The two arms of a door closer fold about this pin. Heights are from the lower face of the main arm.

The main arm is steel, 6 mm thick, with a Ø8 reamed hole. A Ø11.5 spot face, 0.6 mm deep, is cut into its lower face. The pin must not turn or work loose in this arm.

On the arm's upper face stands the forearm's plastic bush, 14.2 mm long, which turns on the pin. Only the top 6 mm of its 7.9 mm bore bears. An 18 × 1.6 mm washer with a 6.4 mm hole goes on top and must stay on for good without ever clamping the bush; paint and scatter need about 0.4 mm.

The forearm pushes and pulls with up to 890 N. Indoor use, 100,000 a year.

A pin that is never taken apart can be headed at one end and riveted at the other. C10C is soft enough for both.

The 11 mm head bears on the spot face. Above it a knurled seat, 8.05 mm across, presses into the 8 mm hole and keeps the pin from turning. The journal is 7.7 mm, so it passes the arm's hole unscored and has 0.2 mm of play in the bush.

The middle of the bush's bearing length is 11.2 mm above the arm's face, so the bending there is 890 × 11.2 / (π × 7.7³ / 32) = 222 MPa. That is close to the yield of soft C10C, so the worst load is to be tested.

A shoulder 20.6 mm up carries the washer: 6 mm of arm, 14.2 mm of bush and 0.4 mm of play. The 6 mm tail is riveted over to 9 mm against that shoulder, so the riveting force can't close the gap.

The part in CadQuery (millimetres):

```python
"""Elbow pin."""

import cadquery as cq

ARM_T = 6
ARM_Y = 50
PIN_SEAT = 8.05
PIN_HEAD = 11
PIN_HEAD_T = 1.2
SPOT_DEPTH = 0.6
PIN_D, PIN_TAIL, PIN_SET_D, PIN_SET_T = 7.7, 6, 9, 1.6  # the journal passes the arm's hole freely
WASHER_T, ELBOW_PLAY = 1.6, 0.4  # the play covers paint and the scatter of arm, pin and bush
FOREARM_Y = 64
SLEEVE_T = 1.21
NUT_D = 9.6


def turned(contour):
    """A solid of revolution about z, from (diameter, z) corners."""
    points = [(0, contour[0][1]), *[(d / 2, z) for d, z in contour], (0, contour[-1][1])]
    return cq.Workplane("XZ").polyline(points).close().revolve(360, (0, 0, 0), (0, 1, 0))


HUB_L = FOREARM_Y + NUT_D / 2 - 0.1 - ARM_Y - ARM_T  # from the arm up to the wall of the forearm's tube
SPACER_L = HUB_L + SLEEVE_T + 0.3  # the bush's length: its end stands proud of that wall, so the washer runs on the bush
PIN_SHOULDER = ARM_T + SPACER_L + ELBOW_PLAY
PIN_KNURL = ARM_T - 0.3
PIN_CONTOUR = [(PIN_HEAD - 1.5, -PIN_HEAD_T), (PIN_HEAD, -PIN_HEAD_T / 2), (PIN_HEAD, SPOT_DEPTH), (PIN_SEAT, SPOT_DEPTH),
               (PIN_SEAT, PIN_KNURL), (PIN_D, ARM_T), (PIN_D, PIN_SHOULDER), (PIN_TAIL, PIN_SHOULDER)]

pin = turned(PIN_CONTOUR + [(PIN_TAIL, PIN_SHOULDER + WASHER_T)])
pin = pin.union(  # riveted over its washer
    cq.Workplane("XY", origin=(0, 0, PIN_SHOULDER + WASHER_T)).circle(PIN_SET_D / 2).extrude(PIN_SET_T)
)

result = pin
```
